Someone at the box must see the breakers' positions, and reach them without tools or opening the lid. This part covers the lid's 157 x 82 mm opening and keeps it to IP54.

Zero is the opening's centre on the lid's outer face; y runs toward the flap's hinge side, z inward. The lid is 1.2 mm thick.

- Hinge: slots at y 34, 4.4 mm wide, x 78.8 to 81.8 on both sides, open from z 1.2 to 5.4. It must open at least 90°.
- Seal: soft foam, 157 x 61 mm outside, 5 wide and 5 thick, seated at z 8.5.
- Catch: the lid's edge at y −41. Behind it is a pocket 23.5 mm wide, y −43.2 to −33.2, to z 18.
- Devices fill y ±22.5 up to z 13.3; toggles near the middle reach z 11. The well around them is 147 x 50 mm.
- It may stand 6 mm proud of the lid.
- Yearly need: 4,000.

Clear flame-retardant polycarbonate shows the breakers and is tough enough for a snap latch. Moulding puts hinge, latch and sealing rib into one piece, so nothing is assembled to it.

The flap is held at two trunnions and one latch in the middle of the far edge, so its free corners bow outward under the foam. Two ribs 9.5 mm high run across the 3 mm plate. They raise its second moment of area from about 170 to 1,400 mm⁴. They stand just outside the 45 mm device fronts and inside the well.

A rib 1.5 mm wide presses 1.9 mm into the foam, 38%. The corners should give about 0.9 mm, an estimate still to be tested, which leaves about 1 mm of squeeze.

The latch is a U, 17 mm deep. Its two legs together give about 25 mm of flexing strip, while the barb hooks 1.4 mm under the lid's edge. Its end stands 4 mm out of the lid for a thumb.

The trunnions are 4 mm thick. The flap opens to about 130°, where it meets the lid's edge.

The model, in FreeCAD:

```python
"""Flap."""

import math

import FreeCAD as App
import Part
from FreeCAD import Vector

SHEET = 1.2
OPENING_W, OPENING_L, FLAP_Y, FLAP_Z, FLAP_T, LATCH_W = 157, 82, 34, 3.3, 3, 20  # opening and flap
LATCH_Z, BARB, FLAP_FOAM = 17, 1.4, 5  # the deep, soft gasket follows the flap as it gives
FRAME_Z = 8.5
MODULE = 18
SEAL_W, SEAL_L, WELL_W, WELL_L, LATCH_Y = 8 * MODULE + 13, 61, 8 * MODULE + 3, 50, -OPENING_L / 2
TAPER = math.tan(math.radians(1))


def mirrored(half):
    return half + [(-x, z) for x, z in reversed(half)]


def prism(points, direction):
    return Part.Face(Part.makePolygon(points + points[:1])).extrude(direction)


def rounded_box(width, length, height, radius):
    box = Part.makeBox(width, length, height, Vector(-width / 2, -length / 2, 0))
    return box.makeFillet(radius, [e for e in box.Edges if abs(e.CenterOfMass.z - height / 2) < 1e-6])


half, y = OPENING_W / 2 - 0.5, LATCH_Y
plan = mirrored([(LATCH_W / 2 + 1.5, y + 7), (LATCH_W / 2 + 1.5, y + 0.5), (half, y + 0.5), (half, FLAP_Y + 2)])
flap = prism([Vector(px, py, 0) for px, py in plan], Vector(0, 0, FLAP_T))
flap = flap.makeFillet(1, [e for e in flap.Edges if abs(e.CenterOfMass.z - FLAP_T / 2) < 1e-6 and e.CenterOfMass.y < 0])
flap = flap.makeChamfer(1.7, [e for e in flap.Edges if abs(e.CenterOfMass.z) < 1e-6
                              and abs(e.CenterOfMass.y - FLAP_Y - 2) < 1e-6])  # clears the gasket when open

# sealing rib
seal_h = FRAME_Z - 0.62 * FLAP_FOAM - FLAP_T
seal = rounded_box(SEAL_W - 3, SEAL_L - 3, seal_h, 3).cut(rounded_box(SEAL_W - 6, SEAL_L - 6, seal_h, 1.5))
flap = flap.fuse(seal.translated(Vector(0, 0, FLAP_T))).removeSplitter()

# ribs that keep the flap flat, clear of the device fronts at z 13.3
rib_x, rib_y, rib_h = (WELL_W - 3) / 2, 1.7 / 2, 9.5
inset = rib_h * TAPER
rib = Part.makeWedge(-rib_x, 0, -rib_y, -rib_y + inset, -rib_x + inset,
                     rib_x, rib_h, rib_y, rib_y - inset, rib_x - inset)
rib.rotate(Vector(0, 0, 0), Vector(1, 0, 0), 90)
for s in (-1, 1):
    flap = flap.fuse(rib.translated(Vector(0, s * (WELL_L - 3.2) / 2, FLAP_T)))
flap = flap.removeSplitter()

# trunnions
for s in (-1, 1):
    trunnion = Part.makeCylinder(2, 8)
    trunnion.Placement = App.Placement(Vector(s * half - 4, FLAP_Y, FLAP_Z), App.Rotation(Vector(1, 1, 1), 120))
    flap = flap.fuse(trunnion)
for s in (-1, 1):
    flap = flap.fuse(Part.makeBox(4, 4, FLAP_Z - FLAP_T, Vector(s * (half - 2) - 2, FLAP_Y - 2, FLAP_T)))
flap = flap.removeSplitter()

# U-shaped latch: the barb snaps under the lid's edge and locks itself there
profile = [(y + 5.6, 0), (y + 5.2, LATCH_Z - 1.4), (y + 2.9, LATCH_Z - 1.4), (y + 1.9, -4), (y + 0.5, -4), (y + 0.4, SHEET),
           (y - BARB, SHEET + 0.35), (y - BARB, FLAP_T), (y + 0.7, 7), (y + 1.5, LATCH_Z), (y + 6.6, LATCH_Z), (y + 7, FLAP_T),
           (y + 7, 0)]
latch = prism([Vector(-LATCH_W, py, pz) for py, pz in profile], Vector(2 * LATCH_W, 0, 0))
narrow = LATCH_W / 2 - LATCH_Z * TAPER
sides = mirrored([(narrow, FLAP_T - LATCH_Z), (LATCH_W / 2, FLAP_T), (narrow, FLAP_T + LATCH_Z)])
latch = latch.common(prism([Vector(px, y - 15, pz) for px, pz in sides], Vector(0, 30, 0)))

result = flap.fuse(latch).removeSplitter()
Part.show(result)
```
